A dial indicator's spindle slides in two bushes. This is the lower one, at the mouth of the tubular stem by which the gauge is held.

- Spindle: 4.79 mm, hardened and ground, 10.5 mm of travel, running dry.
- Stem: 8 mm outside, its mouth bored 6.4 mm as deep as the bush needs; 5.2 mm bore beyond.
- The stem's outside is ground to h6 and must keep its size.
- Slit holders squeeze the stem hard, up to 4 mm from its end. The spindle must not bind.
- The upper bush, about 75 mm away, is already fixed; the two must be in line.
- Side load on this bush about 0.7 N, from work dragging on the tip.
- Play on the spindle about 0.01 mm.
- 0 to 40 C, oil mist and dust.
- 200,000 a year.

The holder decides the length. Its grip may begin 4 mm from the stem's end, so the bush is 2.5 mm long and stays 1.5 mm clear of it. That is enough bearing: 0.7 N on 2.5 × 4.8 mm is 0.06 MPa.

Phosphor bronze runs dry against hardened steel at such a pressure. The bush is turned, and its 4.8 mm bore is honed to the spindle for 0.01 mm of play.

A press fit would swell the ground stem and close the bore. The outside is therefore 6.37 mm, 0.03 mm under its seat, and the bush is bonded there on a mandrel passed through the upper bush, which lines the two up. Chamfers of 0.2 mm on the outer edges lead it in. The wall is 0.79 mm.

CAD program (CadQuery, mm):

```python
"""Lower bush. z runs up the spindle from the dial's centre, 45.4 mm above the stem's mouth."""

import cadquery as cq

RUN = 0.03
EDGE = 0.2
SPINDLE_D = 4.8
STEM_END = -45.4
BUSH_D = 6.4
BUSH_L = 2.5

result = (
    cq.Workplane("XY", origin=(0, 0, STEM_END))
    .circle((BUSH_D - RUN) / 2)
    .extrude(BUSH_L)
    .edges("%CIRCLE")
    .chamfer(EDGE)
    .faces(">Z")
    .workplane()
    .hole(SPINDLE_D)
)
```
